Background: on a short circuit, a small iron flap is pulled onto a magnet and knocks a breaker's trip bar. Datum: the flap's pivot axis, pole centre (x across, y toward the trip bar, z up, mm).
- Pivot pin Ø2, held in magnet legs whose inner faces are at x ±10.5.
- Pole faces: the legs' edges, 2 wide, at y 4.2, from z −21 to +12. Only the part below the pivot may pull.
- At rest the flap leans 14° with its top toward the magnet, against a non-magnetic Ø2 pin at y 1.2, z 8.5.
- Trip bar pad: 8 wide, face at y 3.7, from z 11.8 up. It must be pushed at least 0.9.
- A Ø2 setting screw crosses above z 15.5.
- Return spring, 2.4 inside, at x 6.4, z −7.5.
- Case walls at x ±13.1.
- Need: 180,000 a year.

The flap is soft steel DC01, 1.5 thick, from a progressive die and zinc plated.

Below the pivot it is a plate 25 wide that covers both pole faces down to z −21. Above, it narrows to a 6 wide tail. The pole edges run on up there, and a wide plate would be pulled against its own turning.

Two ears bend back between the magnet's legs with 0.3 of side play, and turn on the pin in 2.15 holes. The plate is narrowed beside them so that their bends are free.

The tail ends 13.5 above the pivot. Leaning at rest, its top reaches z 14.5, 1 below the setting screw. Pulled in, its front face is at y 5.7, which pushes the pad 2.0 where 0.9 is needed.

A half-sheared peg, Ø2.1 x 0.7, centres the return spring.

The model, in build123d:

```python
"""Armature."""

from itertools import pairwise
from build123d import *

CUT = Mode.SUBTRACT
WIDTH = 104.8
SHEET = 1.5
BEND_R = 1
PLAY = 0.15
MAGNET_W = 25
MAGNET_T = 2
ARMATURE_PIVOT = Vector(33.5, 40)
ARMATURE_EAR = 2.6
TAIL_W = 6
TAIL_L = 13.5
POLE_FACE, POLE_L, ARMATURE_PIN_D, ARMATURE_SPRING_X, ARMATURE_SPRING_Z = 4.2, 21, 2, 6.4, 32.5  # trips at 600 to 900 A
SEAT_H = 0.7
ARMATURE_SEAT_D = 2.1


def turned(point, angle):
    return point.rotate(Axis.Z, angle)


ARMATURE_SEAT = Vector(POLE_FACE, ARMATURE_SPRING_Z - ARMATURE_PIVOT.Y - 0.5)


def cross_holes(d, *centres, length=WIDTH):
    with Locations([(0, *tuple(centre)[:2]) for centre in centres]):
        Cylinder(d / 2, length, rotation=(0, 90, 0), mode=CUT)


def bent(plane, points, thickness, radius=BEND_R):
    """The section of a strip with square bends, from the corners of its middle line."""
    points = [Vector(point) for point in points]
    ways = [(b - a).normalized() * (thickness / 2) for a, b in pairwise(points)]
    mitres = [turned(way, 90) for way in (ways[0], *[a + b for a, b in pairwise(ways)], ways[-1])]
    with BuildSketch(plane) as section:
        Polygon(*[point + mitre * side for side in (-1, 1) for point, mitre in list(zip(points, mitres))[::-side]], align=None)
        for corner, (a, b) in zip(points[1:], pairwise(ways)):
            fillet(section.vertices().sort_by_distance(corner + b - a)[0], radius)
            fillet(section.vertices().sort_by_distance(corner + a - b)[0], radius + thickness)
    return section.sketch


def spring_seat(plane, d, thickness):
    """A half-sheared peg that stands on the plane."""
    with Locations(plane):
        Cylinder(d / 2, 2 * SEAT_H)
    with Locations(plane.offset(-thickness)):
        Cylinder(d / 2, 2 * SEAT_H, mode=CUT)


# Its narrow tail rests on a non-magnetic pin, clear of the flux, and strikes the trip bar.
x, y = MAGNET_W / 2 - MAGNET_T - 0.3 - SHEET / 2, POLE_FACE + SHEET / 2
waist, shoulder = x - SHEET / 2 - BEND_R, ARMATURE_EAR + SHEET
half = [(MAGNET_W / 2, -POLE_L), (MAGNET_W / 2, -shoulder), (waist - 1, -shoulder), (waist - 1, shoulder),
        (TAIL_W / 2, shoulder + 2), (TAIL_W / 2, TAIL_L)]
with BuildPart() as armature:
    extrude(bent(Plane.XY, [(-x, -ARMATURE_EAR), (-x, y), (x, y), (x, -ARMATURE_EAR)], SHEET), ARMATURE_EAR, both=True)
    fillet(armature.edges().filter_by(Axis.X).group_by(Axis.Y)[0], 2)
    cross_holes(ARMATURE_PIN_D + PLAY, (0, 0))
    with BuildSketch(Plane.XZ.offset(-y)) as plate:
        Polygon(*half, *[(-u, v) for u, v in half[::-1]], align=None)
        fillet(plate.vertices(), 0.7)
    extrude(amount=SHEET / 2, both=True)
    spring_seat(Plane((ARMATURE_SPRING_X, POLE_FACE, ARMATURE_SEAT.Y), z_dir=(0, -1, 0)), ARMATURE_SEAT_D, SHEET)

result = armature.part
```
